A valve terminal's input module sits on a base that passes power and data from the base on its left to the air supply base on its right.

x from the left face, y from the front, z from the mounting plate; mm.
- Neighbours' faces at x 0 and 50, 107 deep.
- Left neighbour: two pips, 3.92 across and 3.8 long, at y 7 and 100, z 19.7. The right one has a matching hole and slot.
- At y 7 and 100, z 9, M4 screws from the left meet standoffs, 7 across flats, that reach in 20 from the right; 700 N each.
- Boards connect through both sides at y 76 to 93.4, z 11.5 to 29.5; left gasket 2 wide, web 1.2.
- Board underside z 16.4, screws at (13, 85) and (37, 85).
- Module cover on z 34, its walls 2.4 thick; M3 screws at x 5 and 45, y 5.5 and 101.5; gasket web 1.2. Its contact pins engage over the last 6 of travel.
- IP65; 20,000 yearly.

Everything here hangs on lining up connectors that can't be seen during assembly.

On the left, one pip enters a 4 mm hole and the other a slot 4.8 mm long. The slot takes up moulding scatter over the 93 mm between them, which two round holes would turn into a jam. Two pips on the right do the same for the next base. On top, ribs 8 mm high stand just inside the cover's walls, so they guide it before its pins engage in the last 6 mm.

PA6-GF30 is moulded for stiffness and for the inserts under the cover screws. The tray's floor is 2.5 mm thick.

Screws and standoffs run through the front and rear blocks, outside the sealed tray. The standoffs' channels are 8.7 mm wide, as a 7 mm hexagon measures 8.1 mm over its corners. The blocks are 12.8 mm deep and would sink if solid, so they are cored from below and outside, leaving just over 2 mm towards the tray, and 1.7 mm where the standoffs' channels bite into that wall.

The part in CadQuery (millimetres):

```python
"""Link base."""

import cadquery as cq

DRAFT = 0.5
DEPTH = 107
WEB = 1.2
PIP_D, PIP_L = 4, 3.8  # pips line each base up with the next before their connectors meet
PIP_SLOT = PIP_D + 0.8  # one pip of each pair has room along the line between the two
INSIDE_R, RIB_R, CORNER_R = 1.2, 0.8, 1.6  # roots of walls and of ribs, and corners of pockets
MODULE = 50
BASE_H = 34
COVER_SCREWS = [(x, y) for x in (5, 45) for y in (5.5, 101.5)]
LINK_SCREWS, LINK_WALL, STANDOFF_L = [(7, 9), (100, 9)], 3, 20  # y, z of the long screws from the left end plate to standoffs on the supply base
LINK_PIPS = [(y, 19.7) for y, _ in LINK_SCREWS]
BUS_WINDOW, BUS_SEAL = (76, 93.4, 11.5, 29.5), (74, 95.4, 9.5, 31.5)
BASE_BOARD_Z = 16.4
BUS_Y = 85
LINK_POSTS = [(13, BUS_Y), (37, BUS_Y)]
PLANES = {"X": "YZ", "Y": "XZ", "Z": "XY"}  # outlines across an axis are given in the other two coordinates


def across(axis, at):
    """A workplane across the axis."""
    return cq.Workplane(PLANES[axis], origin=tuple(at if a == axis else 0 for a in "XYZ"))


def length(axis, a, b):
    """The extrusion from a to b; the normal of XZ points along -Y."""
    return a - b if axis == "Y" else b - a


def block(axis, a, b, bounds, corner=0, draft=DRAFT, r=0):
    """A rounded rectangle extruded from a to b, narrowing by the draft, with the edges at b rounded by r."""
    u0, u1, v0, v1 = bounds
    outline = (
        across(axis, a)
        .center((u0 + u1) / 2, (v0 + v1) / 2)
        .rect(u1 - u0 - 2 * corner, v1 - v0 - 2 * corner)
    )
    if corner:
        outline = outline.offset2D(corner)
    solid = outline.extrude(length(axis, a, b), taper=draft)
    if r:
        solid = solid.faces((">" if b > a else "<") + axis).edges().fillet(r)
    return solid


def rods(axis, a, b, d, places, draft=DRAFT):
    """Round bars from a to b, narrowing by the draft."""
    return across(axis, a).pushPoints(places).circle(d / 2).extrude(length(axis, a, b), taper=draft)


def module_rim(inset):
    bounds = (inset, MODULE - inset, inset, DEPTH - inset)
    return block("Z", BASE_H, BASE_H - WEB, bounds, 1, draft=0)


# groove around the rim, widened at the cover screws
land = module_rim(2.3)
half = 6 - 0.2
for x, y in COVER_SCREWS:
    cx = x + (2 if x > MODULE / 2 else -2)
    cy = y + (2.4 if y > DEPTH / 2 else -2.4)
    land = land.cut(block("Z", BASE_H, BASE_H - WEB, (cx - half, cx + half, cy - half, cy + half), 3.5, draft=0))

# the tray under a module
base = (
    cq.Workplane("XY")
    .box(MODULE, DEPTH, BASE_H, centered=False)
    .cut(module_rim(1.1).cut(land))
    .cut(block("Z", BASE_H, 2.5, (3.4, MODULE - 3.4, 12.8, DEPTH - 12.8), CORNER_R, r=INSIDE_R))
    .union(rods("Z", 2.5, BASE_BOARD_Z, 6.5, LINK_POSTS))
    .cut(rods("Z", BASE_BOARD_Z, 4, 2.4, LINK_POSTS))
    .cut(rods("Z", BASE_H, BASE_H - 7, 4, COVER_SCREWS, draft=0))
)

# front and rear, both ribbed
for face, way in ((0, 1), (DEPTH, -1)):
    ys = sorted((face + 2 * way, face + 10.7 * way))
    lip = sorted((face + 2.6 * way, face + 4.6 * way))
    base = (
        base.cut(block("Z", 0, 13.8, (11, 16, *ys), CORNER_R, r=INSIDE_R))
        .cut(block("Z", 0, 13.8, (18, MODULE - LINK_WALL + 0.1, *ys), CORNER_R, r=INSIDE_R))
        .cut(block("Z", 0, 4.8, (2, 9, *ys), 1))
        .union(block("Z", BASE_H, BASE_H + 8, (9.3, MODULE - 9.3, *lip), 0.5, draft=1))  # leads the module onto its socket
        .cut(block("Y", face, face + 10.5 * way, (9, 41, 25.5, 31), 1, r=RIB_R))
        .cut(block("Y", face, face + 10.5 * way, (3, 47, 16, 23.5), 1, r=RIB_R))
        .cut(block("Y", face, face + 2.5 * way, (29, 45, 3, 13), 1))
    )

# ends that meet the neighbouring bases
base = (
    base.cut(block("X", 0, 5, BUS_WINDOW, 1))
    .cut(block("X", MODULE, MODULE - 5, BUS_WINDOW, 1))
    .cut(block("X", 0, WEB, BUS_SEAL, 2, draft=0))
    .cut(rods("X", 0, 18.5, 5.6, LINK_SCREWS))
    .cut(rods("X", MODULE, MODULE - STANDOFF_L - 0.5, 8.7, LINK_SCREWS))
    .cut(block("X", MODULE, MODULE - 0.5, (DEPTH / 2 - 7, DEPTH / 2 + 7, -1, 3), draft=0))  # room for the gate scar of the supply base
    .union(rods("X", MODULE, MODULE + PIP_L - 0.8, PIP_D - 0.08, LINK_PIPS))
    .union(rods("X", MODULE + PIP_L - 0.8, MODULE + PIP_L, PIP_D - 0.2, LINK_PIPS, draft=30))
    .cut(rods("X", 0, PIP_L, PIP_D, LINK_PIPS[:1]))
    .cut(across("X", 0).pushPoints(LINK_PIPS[1:]).slot2D(PIP_SLOT, PIP_D).extrude(PIP_L, taper=DRAFT))
)

result = base
```
